- Task: hold a motor's front bearing in its pocket when the shaft is pushed inwards with 490 N.
- Datum: face of the pocket's boss, on the shaft axis.
- Bearing outer ring: 80 mm outside, 68 inside, standing 0.15 proud of the boss. Nothing may touch the seal or inner ring within it.
- Threads: four M3 on an 88 circle, at 45°.
- A 48 mm shaft collar turns inside. A rotor plate, 98 across, turns 5.15 mm from the datum.
- The coil ends' plastic cheeks begin at radius 51.5, the live copper behind them at 53.85.
- The ring must not shift when the load reverses.
- Inside the motor, dry, warm.
- 6,000 a year.

Space decides this piece: 5.15 mm has to hold the plate, the screw heads and a running gap. A flat ring 2 mm thick with M3 button heads 1.65 mm high leaves 1.35 mm to the rotor.

The bore is 70 mm, so the ring bears only on the outer ring, 5 mm wide all round. The outside is 98 mm, which leaves 3.3 mm beyond the screw holes, 2.5 mm to the coils' cheeks and 4.85 mm to the copper. The four holes are 3.4 mm.

Because the bearing stands 0.15 mm proud, the screws bend the plate onto it like a spring. I estimate 1,700 N, to be tested; that is over three times the push, so the bearing stays seated. S355 has the yield strength for this. The ring is stamped in one hit of a compound die, tumbled to take off the burr, and zinc plated.

The part in OpenSCAD (millimetres):

```openscad
// Bearing retainer. z = 0 is its face on the bearing, 0.15 above the boss.

$fn = 192;

RETAINER_D = 98;
RETAINER_BORE = 70;
RETAINER_T = 2;
RETAINER_PCD = 88;
M3_CLEAR = 3.4;

eps = 0.01;

module ring(d, count, start = 0) {
    for (k = [0 : count - 1])
        rotate([0, 0, start + 360 * k / count])
            translate([d / 2, 0, 0])
                children();
}

module flat_ring(outside, bore, height) {
    linear_extrude(height)
        difference() {
            circle(d = outside);
            circle(d = bore);
        }
}

module retainer() {
    difference() {
        flat_ring(RETAINER_D, RETAINER_BORE, RETAINER_T);
        ring(RETAINER_PCD, 4, 45)
            translate([0, 0, -eps])
                cylinder(d = M3_CLEAR, h = RETAINER_T + 2 * eps);
    }
}

retainer();
```
